The screen of a delivery robot is a 2 mm cover glass with a display module bonded behind it, 0.47 kg together, and this frame joins it to the head's shell. Take the middle of the shell's flat back as datum. The shell's rim is a soft rectangle of 284 × 171 mm, 29.5 mm ahead, with a 2.5 mm wall that leans in by 2° toward the back. The glass has the same outline, and its rear face belongs 32 mm ahead. The module, 215 × 127 × 5 mm and centred, reaches back from the glass. Inside the shell, four screw wells end 12 mm ahead, at 129 mm to each side and 30 mm up and down, with 3.4 mm holes reached from behind. Guests press the glass all day, and no fastener may show in front. Output is 1,200 a year.

Glass can't be screwed, and no screw may show, so the glass is taped to a frame and the frame is pulled on from behind.

From rim to glass there are 2.5 mm. A plate that filled them would leave no room for the tape: 0.5 mm foam tape would set the glass's rear face 32.5 mm ahead instead of 32. So the frame is a 2 mm plate. Its 216 × 128 mm window clears the module by 0.5 mm all round. That leaves 34 mm of flat land at the sides and 21.5 mm above and below, ample for tape under 0.47 kg. A finger's push goes straight through the plate into the shell's rim.

A lip 1.5 mm thick and 2.5 mm deep drops inside the shell's wall with 0.3 mm of play at the rim and 0.2 mm at the lip's tip, so the outlines line up without a jig.

Four bosses reach back 17.5 mm to the screw wells, with 2.3 mm pilot holes for tapping screws. Behind the glass, cores of 3.4 mm go 9.5 mm deep through the plate into them. Without these, the thick roots would sink and spoil the taped face.

ABS is moulded here in a plain two-part tool: lip, bosses and window all draw along one direction.

The part in CadQuery (millimetres):

```python
"""Head bezel."""

import math
import cadquery as cq

THIN_WALL = 2.5
SEAM = 0.3
DRAFT = math.tan(math.radians(1))
HEAD = (284, 171)
HEAD_T = 34
FACE_T = 2
HEAD_RIM = HEAD_T - FACE_T - THIN_WALL
TAPE_T = 0.5  # foam tape between the plate and the glass
PLATE_T = THIN_WALL - TAPE_T
PANEL = (215, 127, 5)
HEAD_SCREWS = (129, 30)
WELL_H = 12
SIDES = (-1, 1)


def level(z, facing=1):
    return cq.Workplane(cq.Plane((0, 0, z), (1, 0, 0), (0, 0, facing)))


def pair(x, *ys):
    return [(s * x, y) for y in ys for s in SIDES]


def four(x, y):
    return pair(x, -y, y)


def studs(plane, points, d, high, draft=DRAFT):
    """Drafted bosses or cores that end at the plane with diameter d, and reach down from it."""
    cone = cq.Solid.makeCone(d / 2, d / 2 + high * draft, high, cq.Vector(0, 0, 0), cq.Vector(0, 0, -1))
    return plane.pushPoints(points).eachpoint(lambda loc: cone.moved(loc), True)


def pilots(plane, points, d, deep):
    return studs(plane, points, d, deep, -0.55 * DRAFT)


def head_outline(z, inset=0):
    """The face's soft rectangle: one smooth curve a quarter."""
    a, b = HEAD[0] / 2 - inset, HEAD[1] / 2 - inset
    quarter = [(a, 0), (a, 0.72 * b), (0.98 * a, 1.02 * b), (0.79 * a, b), (0, b)]
    outline = level(z)
    for u, v in ((1, 1), (-1, 1), (-1, -1), (1, -1)):
        points = [(u * x, v * y) for x, y in quarter]
        outline = outline.bezier(points[:: u * v])
    return outline.wire()


BOSS_CORE = (3.4, 9.5)

lip = head_outline(HEAD_RIM, THIN_WALL + SEAM).extrude(-2.5)
lip = lip.cut(head_outline(HEAD_RIM, THIN_WALL + SEAM + 1.5).extrude(-2.5))

opening = (
    level(HEAD_RIM)
    .rect(PANEL[0] + 2 * 0.5, PANEL[1] + 2 * 0.5)
    .extrude(PLATE_T)
    .edges("|Z")
    .fillet(2 + 0.5)
)

bezel = (
    head_outline(HEAD_RIM)
    .extrude(PLATE_T)
    .union(lip)
    .cut(opening)
    .union(studs(level(WELL_H, -1), four(*HEAD_SCREWS), 5.8, HEAD_RIM - WELL_H))
    .cut(pilots(level(WELL_H, -1), four(*HEAD_SCREWS), 2.3, 8))
    .cut(pilots(level(HEAD_RIM + PLATE_T), four(*HEAD_SCREWS), *BOSS_CORE))
)

result = bezel
```
